- Joins a servo joint's output bearing and fixed ring gear to its shell.
- Heights from the output face.
- Output bearing: 37 mm outside, z 1.3 to 8.3; its outer ring is solid beyond 33.4 mm diameter. Takes 1,460 N sideways.
- Ring gear above it: 37.01 mm outside, to z 14.9. A radial 2 mm dowel at 0°, z 11.2, keys it against 4 N m.
- Shell: 50 mm bore and 53 mm outside, starting at z 6. Three radial M2.5 screws at z 10 (90°, 210°, 330°). The gears tolerate 0.015 mm of radial shift here.
- Bearing plate: lands at z 13, three M2 on 42.4 mm at 30°, 150° and 270°.
- Customer's bracket: 3 mm thick, 40 mm bore, six M2.5 on 46 mm from 0°; the output face must stand beyond it.
- Mass matters. Yearly need: 3,000.

Bearing and ring gear have nearly the same outside diameter, so one straight 36.99 mm bore takes both and keeps planets and ring on one axis. The bore and the spigot are turned in one chucking from 6061-T6 bar.

- A lip of 34 mm bore stops the bearing and touches its outer ring only.
- The spigot is 49.97 mm across. Its 0.03 mm of play allows the 0.015 mm of shift, so it is masked from the black anodising.
- The bracket face lies at z 3.5, so a 3 mm bracket stays 0.5 mm behind the output face.
- Five pockets lighten the spigot down to a collar with a 2 mm wall. Lobes 7 mm wide stay where the radial and plate screws need thread, and the sector at the dowel stays solid.
- The pockets stop at z 9.4, about 0.8 mm above the drill points of the bracket's threads.

The model, in CadQuery:

```python
"""Front housing. Holds output bearing and ring gear in one bore, and plugs into the shell."""

import math
import cadquery as cq

BODY_D = 53
FACE_Z = 3.5                    # front mounting face; the output face stands 3.5 out of it, the pilot 3
SEAM_Z = 6                      # front housing to main housing
SEAM_CHAMFER = 0.15
LEAD_IN = 0.3
EDGE = 0.2
SIDE_SCREW_ANGLES = (90, 210, 330)
SIDE_SCREW_Z = 10
SIDE_MOUTH_D = 3.1
PITCH = {1.6: 0.35, 2: 0.4, 2.5: 0.45, 3: 0.5}          # ISO metric coarse
TAP_DRILL = {1.6: 1.25, 2: 1.6, 2.5: 2.05, 3: 2.5}
DRILL_POINT = 140
PILOT_D, PILOT_Z = 40, 0.5
FRONT_HOLES, FRONT_PCD, FRONT_THREAD_DEPTH = 6, 46, 4   # M2.5: a 3 mm bracket on countersunk screws stays behind the flange face
BEARING_Z = 1.3
BEARING_SEAT_D = 36.99
OUTER_LIP_D = 34
DOWEL_PRESS_D = 1.98
DOWEL_Z = 11.2
SPIGOT_D, SPIGOT_TOP_Z = 50, 13
SPIGOT_PLAY = 0.03                      # H6/f5, masked from the anodising: swollen by the ring gear, it centres the sun among the planets
POCKET_ARC = 60
POCKET_ANGLES = range(POCKET_ARC, 360, POCKET_ARC)      # none at the dowel
COLLAR_D, LOBE_W, LOBE_R, LOBE_Z = 41, 7, 3.5, 9.4
PLATE_SCREWS = 3
PLATE_PCD = 42.4
PLATE_SCREW_ANGLE = 30
PLATE_THREAD_DEPTH = 3.9


def polar(radius, degrees):
    return radius * math.cos(math.radians(degrees)), radius * math.sin(math.radians(degrees))


def circle_of(diameter, count, start=0):
    return [polar(diameter / 2, start + 360 * k / count) for k in range(count)]


FRONT_POINTS = circle_of(FRONT_PCD, FRONT_HOLES)
PLATE_POINTS = circle_of(PLATE_PCD, PLATE_SCREWS, PLATE_SCREW_ANGLE)


def turned(*corners):
    """A round piece, from the corners (diameter, z) or (diameter, z, chamfer) of half its section."""
    points = [cq.Vector(c[0] / 2, c[1]) for c in corners]
    outline = []
    for k, corner in enumerate(corners):
        if len(corner) == 2:
            outline.append(points[k])
        else:
            outline += [points[k] + (points[n % len(points)] - points[k]).normalized() * corner[2] for n in (k - 1, k + 1)]
    return cq.Workplane("XZ").polyline(outline).close().revolve(360, (0, 0, 0), (0, 1, 0))


def point_length(d, angle=DRILL_POINT):
    return d / 2 / math.tan(math.radians(angle / 2))


def drill_depth(size, thread_depth):
    """The full diameter of a tap drill goes 1.6 pitches past the thread."""
    return thread_depth + 1.6 * PITCH[size]


def tapped_hole(size, depth):
    """What a tapped blind hole takes away, downward from z = 0."""
    drill_d, drilled = TAP_DRILL[size], drill_depth(size, depth)
    return turned((0, 0), (size, 0), (size, -depth), (drill_d, -depth),
                  (drill_d, -drilled), (0, -drilled - point_length(drill_d)))


def radial(diameter, z, angle):
    """A workplane on the side of the body, with its z axis pointing outward."""
    return cq.Workplane(cq.Plane((*polar(diameter / 2, angle), z), (0, 0, -1), (*polar(1, angle), 0)))


def pocket():
    """What is milled out of the spigot between two screws' lobes, about +x; it runs on past the spigot."""
    def lobe_side(radius):
        return polar(radius, POCKET_ARC / 2 - math.degrees(math.asin(LOBE_W / 2 / radius)))

    (x_in, y_in), (x_out, y_out) = lobe_side(COLLAR_D / 2), lobe_side(BODY_D)
    return (
        cq.Workplane("XY", origin=(0, 0, LOBE_Z))
        .moveTo(x_in, -y_in)
        .threePointArc((COLLAR_D / 2, 0), (x_in, y_in))
        .lineTo(x_out, y_out)
        .lineTo(x_out, -y_out)
        .close()
        .extrude(SPIGOT_TOP_Z)
        .edges("|Z").edges("<X").fillet(LOBE_R)
    )


housing = turned(
    (OUTER_LIP_D, PILOT_Z), (PILOT_D, PILOT_Z, LEAD_IN), (PILOT_D, FACE_Z), (BODY_D, FACE_Z, LEAD_IN),
    (BODY_D, SEAM_Z, SEAM_CHAMFER), (SPIGOT_D - SPIGOT_PLAY, SEAM_Z), (SPIGOT_D - SPIGOT_PLAY, SPIGOT_TOP_Z, LEAD_IN),
    (BEARING_SEAT_D, SPIGOT_TOP_Z, LEAD_IN), (BEARING_SEAT_D, BEARING_Z), (OUTER_LIP_D, BEARING_Z))

# lightened between the screws
for angle in POCKET_ANGLES:
    housing = housing.cut(pocket().rotate((0, 0, 0), (0, 0, 1), angle))

for x, y in PLATE_POINTS:
    housing = housing.cut(tapped_hole(2, PLATE_THREAD_DEPTH).translate((x, y, SPIGOT_TOP_Z)))

front_hole = tapped_hole(2.5, FRONT_THREAD_DEPTH).rotate((0, 0, 0), (1, 0, 0), 180)
for x, y in FRONT_POINTS:
    housing = housing.cut(front_hole.translate((x, y, FACE_Z)))

for angle in SIDE_SCREW_ANGLES:
    housing = (
        housing.copyWorkplane(radial(SPIGOT_D, SIDE_SCREW_Z, angle))
        .pushPoints([(0, 0)])
        .cskHole(2.5, SIDE_MOUTH_D, 90, SPIGOT_D / 4)
    )

housing = (
    housing.copyWorkplane(radial(SPIGOT_D, DOWEL_Z, 0))
    .pushPoints([(0, 0)])
    .cskHole(DOWEL_PRESS_D, DOWEL_PRESS_D + 2 * EDGE, 90, SPIGOT_D / 4)
)

result = housing
```
